- Keeps a folding knife and a folding spoon apart in one half of a cutlery handle, and gives the whole set something to hang from.
- Datum: front pivot; y toward the tail, x toward the spine.
- Both tools, and the 1.6 mm springs beside them, lie against its faces and rub on it.
- Rivets with 2.5 mm shanks pass at (0, 0), (17.3, 58) and (0, 94).
- The handle's outline is supplied; its tail ends at y = 97.6, near x = -1.3. Only the hanging point may stand beyond it, by up to 6 mm.
- A bought split ring, 12 mm outside, of 1.2 x 0.9 mm wire in two turns, must thread on and swing.
- The set weighs 130 g. Allow ten times that for a bouncing pack: 13 N.
- Every gram and every tenth in thickness counts.
- Outdoors, often wet. 100,000 a year.

The divider carries almost no load between the tools, so it can be thin. Cold-rolled 301 stainless at 0.5 mm stays flat as bought and stands the rubbing. It is pierced and blanked in one die, then its edges are buffed, because a sheet this thin could bend in a tumbler.

It follows the handle's outline, so it separates the two layers along the whole handle, and it lies between the springs. The three 2.6 mm holes fit over the rivets.

A separate shackle would be one more piece to fix, so the hanging eye is a lug of the same sheet. The lug is 4.7 mm wide with a 2.7 mm hole, which passes the ring's two turns and leaves a 1 mm web on each side, twice the sheet's thickness, so it can be punched. Under 13 N the two webs see 13 / (2 x 1 x 0.5) = 13 MPa. The lug's roots are rounded into the outline. It stands 4 mm past the tail.

CAD program (OpenSCAD, mm):

```openscad
// Divider.

$fn = 96;

LINER_T = 0.8;
DIVIDER_T = 0.5;
PIVOT = [0, 0];
TAIL = [0, 94];
MIDDLE = [17.3, 58];  // the springs' fulcrum
RIVETS = [PIVOT, MIDDLE, TAIL];
HOLE_D = 2.6;
BELLY = -9.7;
SPINE = 11.6;
FRONT = -7;
BODY = [[BELLY, FRONT, 9.5], [SPINE, FRONT, 9.5], [SPINE, 30, 75], [23.7, 62, 36], [15.7, 91, 22], [-3.5, 99, 6], [-7.7, 93, 5]];
GRIP_X = 3;  // the belly is cut back so far for a grip on the knife
GRIP = [[-6, 85, 5], [GRIP_X, 77, 12]];
LINER_BELLY = [[GRIP_X, 58, 30], [-7.5, 36, 30], [BELLY, 22, 30]];
EYE = [-1.3, 99.3];
EYE_HOLE = 2.7;
EYE_D = 4.7;
ARC_STEPS = 24;  // segments per rounded corner

function xy(p) = [p[0], p[1]];
function unit(v) = v / norm(v);

// The arc that rounds a corner between its two neighbours.
function corner_arc(before, corner, after, radius) =
    let (
        back = unit(before - corner),
        ahead = unit(after - corner),
        half = acos(back * ahead) / 2,
        inward = unit(back + ahead),
        center = corner + inward * radius / sin(half),
        middle = atan2(-inward[1], -inward[0]),
        turn = sign(cross(ahead, back)) * (90 - half)
    )
    [for (i = [0 : ARC_STEPS])
        let (a = middle + turn * (2 * i / ARC_STEPS - 1))
        center + radius * [cos(a), sin(a)]];

// A closed outline from corners, each rounded to its radius.
module outline(corners) {
    n = len(corners);
    polygon([
        for (i = [0 : n - 1])
            each corner_arc(
                xy(corners[(i + n - 1) % n]),
                xy(corners[i]),
                xy(corners[(i + 1) % n]),
                corners[i][2]
            )
    ]);
}

module eye() {
    hull()
        for (y = [-4, 0])
            translate(EYE + [0, y]) circle(d = EYE_D);
}

module divider() {
    // the eye's roots
    offset(r = -LINER_T) offset(delta = LINER_T) {
        outline(concat(BODY, GRIP, LINER_BELLY));
        eye();
    }
}

module rivet_holes() {
    for (p = RIVETS)
        translate(p) circle(d = HOLE_D);
}

module eye_hole() {
    translate(EYE) circle(d = EYE_HOLE);
}

linear_extrude(DIVIDER_T)
    difference() {
        divider();
        rivet_holes();
        eye_hole();
    }
```
